- The front pivot of a monitor arm's upper bar. It also sets the friction that holds the arm's height.
- Datum: the bar's outer face on the head's side. The bar is 35.8 mm wide outside, with 8.1 mm holes in its two walls.
- Between the walls the bolt runs in two plastic bushes with 8 mm bores, their middles 27 mm apart. At the centre it carries a gas spring's eye, 10 mm wide with an 8.1 mm bore.
- Beyond the far wall come three disc springs, 16 x 8.2 x 0.9 mm and 3.15 mm high together as set, then a washer (6.4 mm bore, 1.6 mm thick) and an M6 locknut 7 mm high.
- The discs must never be pressed flat, however hard the nut is turned.
- Load: 700 N from the gas spring, and 790 N of tension.
- It is held with a 5 mm hex key.
- Needed: 60,000 a year.

Two diameters keep the discs from being pressed flat. The 7.95 mm shank is 40.75 mm long and ends in an M6 thread. The washer can't pass the shoulder, so a nominal 4.95 mm is left for five discs, whose flat height is 4.5. The brief's three discs, with a shank of 38.55 mm, would have 2.75 mm for a flat height of 2.7. That 0.05 mm is too little: it has to cover the shank's length, the discs' thickness and the width of the bar, which is bent from sheet and painted. On a bar 0.1 mm too wide, the nut could press the discs flat.

So the arm's designer is asked for two more of the same discs, which makes the stack 5.25 mm high as set, and the bar's designer for a width of at most 36.0 mm, paint included. The 0.45 mm then covers a bar 0.2 mm too wide, five discs each 0.03 mm too thick and a shank 0.05 mm too short: 0.2 + 0.15 + 0.05 = 0.40 mm. The shank's length is therefore held to ±0.05 mm. From the normal setting the nut can still close by a nominal 0.3 mm, to make up for wear.

The thread is 11 mm long, which takes washer and nut with 2 mm to spare.

The bar's walls, not the bushes, hold the bolt against the spring. In bending, half the spring's load acts 14.7 mm from the middle of each 1.5 mm wall: 350 × 14.7 / 49 mm³ = about 105 MPa. That is modest, so plain C10C will do. It is cold headed, with the thin end extruded, a 13 mm head upset with a 5 mm socket, and the thread rolled. The finish is black.

The part in FreeCAD (millimetres):

```python
"""Pivot bolt. Its lock nut sets the lift's drag; the shoulder stops the nut before the five disc springs go flat."""

import math

import FreeCAD as App
import Part
from FreeCAD import Vector

BOSS_X = 15.3
SHEET = 1.5
PIVOT_D = 8
SIDE_PLAY = 0.1
BUSH_T = 1
PIVOT_HEAD_D, PIVOT_HEAD_H, PIVOT_KEY, PIVOT_SOCKET = 13, 5, 5, 3
PIVOT_PLAY, PIVOT_THREAD_D, PIVOT_THREAD_L, NUT_TRAVEL = 0.05, 6, 11, 0.3
TOP_HALF = BOSS_X + BUSH_T + SIDE_PLAY + SHEET
DISC = (16, 8.2, 0.9, 1.25)
LIFT_SQUEEZE = 0.2
LIFT_DISC_H = DISC[3] - LIFT_SQUEEZE
LIFT_DISCS = 5  # the stop lies 0.45 above their flat height; with three and a shank of 38.55 it would be 0.05
PIVOT_SHANK = 2 * TOP_HALF + LIFT_DISCS * LIFT_DISC_H - NUT_TRAVEL  # 40.75, held to 0.05 either way

r = (PIVOT_D - PIVOT_PLAY) / 2
key_r = PIVOT_KEY / math.cos(math.pi / 6) / 2
corners = [
    Vector(key_r * math.cos(i * math.pi / 3), key_r * math.sin(i * math.pi / 3), PIVOT_HEAD_H)
    for i in range(6)
]
socket = Part.Face(Part.makePolygon(corners + corners[:1])).extrude(Vector(0, 0, -PIVOT_SOCKET))

head = Part.makeCylinder(PIVOT_HEAD_D / 2, PIVOT_HEAD_H)
head = head.makeFillet(0.6, [e for e in head.Edges if e.BoundBox.ZMin > PIVOT_HEAD_H - 0.1])

shank = Part.makeCylinder(r, PIVOT_SHANK, Vector(0, 0, -PIVOT_SHANK))
shank = shank.makeFillet(0.2, [e for e in shank.Edges if e.BoundBox.ZMax < -PIVOT_SHANK + 0.1])

thread = Part.makeCylinder(PIVOT_THREAD_D / 2, PIVOT_THREAD_L, Vector(0, 0, -PIVOT_SHANK - PIVOT_THREAD_L))

bolt = head.fuse(shank).fuse(thread).cut(socket)

result = bolt
Part.show(result)
```
